- Catches hair and coarse dust before they reach a pleated fine filter in a robot vacuum.
- Sits in the dusty side of the filter's plastic frame.
- Datum: the frame's rim on that side.
- Frame opening: 51 x 38 mm, straight walls.
- The pleats begin 4 mm behind the rim.
- The air flows toward the pleats, and the fan can draw up to 4 kPa.
- It must stay in when the filter is lifted out and tapped clean.
- 50,000 a year, plus spares.

Coarse dirt should stop on something open, so that it doesn't fill the pleats. Open-cell foam does this across the full opening with little resistance.

The pad is 3 mm thick. Set 0.5 mm behind the rim, it lies 0.5 mm off the pleats at rest. In use the suction bows it onto them, with up to 7.8 N once it is clogged (4 kPa on 51 x 38 mm). The pleats then back it, and air still spreads through the open foam, so every fold gets its share.

It measures 52 x 39 mm, 1 mm more than the opening each way. The foam's own spring holds it in the frame and closes its edge against dust slipping past. Foam sheet is cut to about ±0.5 mm, so the smallest pads measure 51.5 x 38.5 mm and still have 0.5 mm of squeeze each way. With only 0.4 mm over the opening, the smallest would be 0.1 mm loose and drop out when the filter is tapped. It needs no clip or glue, either of which would block part of the area. Corners of 1 mm radius keep the foam from tearing as it is pressed in.

A flat pad with straight edges comes from sheet in a single cut.

CAD program (build123d, mm):

```python
"""Pre-filter. z = 0 is its dusty face, 0.5 mm behind the frame's rim; z runs toward the pleats."""

from build123d import *

FILTER = (55, 24, 42)


def rect(x0, x1, y0, y1, r=0):
    with BuildSketch() as s:
        with Locations(((x0 + x1) / 2, (y0 + y1) / 2)):
            RectangleRounded(abs(x1 - x0), abs(y1 - y0), r) if r else Rectangle(abs(x1 - x0), abs(y1 - y0))
    return s.sketch


def rects(w, h, *spots, r=0):
    return Sketch() + [rect(x - w / 2, x + w / 2, y - h / 2, y + h / 2, r) for x, y in spots or [(0, 0)]]


with BuildPart() as p:
    extrude(rects(FILTER[0] - 3, FILTER[2] - 3, r=1), 3)  # 1 mm over the frame's opening each way, so that it holds itself

result = p.part
```
